A wearer sets the thumb's position across the palm by pushing a slider, which a foam pad, pressed on its track with about 5 N, holds where it is set; this flexible link carries the push to the thumb. It runs in a way 5.8 mm wide, curved at 92 mm radius and then, through 50.5°, at 22 mm, where the way is 0.65 mm high. At the slider it is clamped by two M1.6 screws, 3.5 mm apart along it. It turns at the thumb on a spigot 3 mm in diameter, 96.6 mm along the link from the middle of the screws. From its place as drawn, with 28.5 mm outside the way, the slider moves it up to 43 mm further out or 21 mm in, and it must slide back freely. One goes in each of 30 sets a year.

The tight part of the way settles the thickness. At 22 mm radius, 0.2 mm strip sees 190,000 × 0.2 / 44 = 864 MPa. Twice as thick, it would reach 1,730 MPa, close to the yield of about 1,850. Extra-hard 301 stainless is laser-cut and stays flat, because a preset bend would bind as it moved from one radius to the other.

The strip is 5.3 mm wide, which leaves 0.25 mm on each side of the way, and about 104 mm long. Two 1.8 mm holes pass the screws. The thumb's end is rounded about a 3.4 mm eye, loose enough on its spigot to turn and tilt, with 0.95 mm of steel round it.

The weak point is the free end. With 28.5 mm outside the way it buckles at about 17 N. With 71 mm out, that falls to about 2.7 N, so it bows if the thumb resists more than that, and the wearer's other hand must then help the thumb across. A thumb that keeps pushing back harder than that bows the strip again once it is let go, and doesn't stay where it was set. A thicker strip would hold more there, at a higher stress in the tight bend.

CAD program (OpenSCAD, mm):

```openscad
// Opposition blade, drawn bent as it lies in the track, from an origin at the wrist:
// x runs toward the fingers, y toward the little finger and z out of the back of the hand.
// Flat when free, and cut so; the track's hook bends it to about 860 MPa.
// Its free end buckles and twists to follow the thumb round its ball, at about the same.

$fn = 96;
eps = 0.01;

TRACK_X = 52;
TRACK_R = 92;
TRACK_CREST = 14.7;
TRACK_END = -26;
HOOK_R = 22;
HOOK_END = -76.5;
HOOK_LEAD = 1;    // straight between the track and the hook
SLIDER_AT = 3.7;
SLIDER_SCREW_PITCH = 3.5;
SLIDER_SCREW_D = 1.8;
OPPOSITION_W = 5.3;
OPPOSITION_T = 0.2;
OPPOSITION_LEAD = 4.5;
OPPOSITION_FREE = 28.5;
OPPOSITION_EYE_D = 3.4;
BEND_STEPS = 80;

// Directions in the y-z plane at an angle on the track: out of the bend, and along the blade to its free end.
function out(angle) = [sin(angle), cos(angle)];
function along(angle) = [-cos(angle), sin(angle)];

function arc(centre, r, from, to) =
    [for (k = [0:BEND_STEPS]) centre + r * out(from + (to - from) * k / BEND_STEPS)];

function reversed(points) = [for (k = [len(points) - 1:-1:0]) points[k]];

OPPOSITION_START = SLIDER_AT + OPPOSITION_LEAD / TRACK_R * 180 / PI;
TRACK_CENTRE = [0, TRACK_CREST - TRACK_R];
HOOK_CENTRE = TRACK_CENTRE + (TRACK_R - HOOK_R) * out(TRACK_END) + HOOK_LEAD * along(TRACK_END);
OPPOSITION_PIVOT = HOOK_CENTRE + HOOK_R * out(HOOK_END) + OPPOSITION_FREE * along(HOOK_END);

// One face of the blade, at an offset from its middle line; outward is positive.
function side(level) = concat(
    arc(TRACK_CENTRE, TRACK_R + level, OPPOSITION_START, TRACK_END),
    arc(HOOK_CENTRE, HOOK_R + level, TRACK_END, HOOK_END),
    [OPPOSITION_PIVOT + level * out(HOOK_END) + (OPPOSITION_W / 2 + eps) * along(HOOK_END)]
);

// A place on the opposition track, in the hand.
module on_track(angle) {
    translate([TRACK_X, 0, TRACK_CREST - TRACK_R])
        rotate([-angle, 0, 0])
            translate([0, 0, TRACK_R])
                children();
}

module strip() {
    translate([TRACK_X, 0, 0])
        rotate([90, 0, 90])
            linear_extrude(OPPOSITION_W, center = true)
                polygon(concat(side(OPPOSITION_T / 2), reversed(side(-OPPOSITION_T / 2))));
}

// Rounds the free end and opens its eye.
module eye_cut() {
    translate([TRACK_X, OPPOSITION_PIVOT[0], OPPOSITION_PIVOT[1]])
        rotate([-HOOK_END, 0, 0])
            linear_extrude(2, center = true) {
                difference() {
                    translate([-4, -5]) square([8, 5]);
                    circle(d = OPPOSITION_W);
                }
                circle(d = OPPOSITION_EYE_D);
            }
}

difference() {
    strip();
    eye_cut();
    on_track(SLIDER_AT)
        for (y = [-1, 1] * SLIDER_SCREW_PITCH / 2)
            translate([0, y, 0])
                cylinder(d = SLIDER_SCREW_D, h = 2, center = true);
}
```
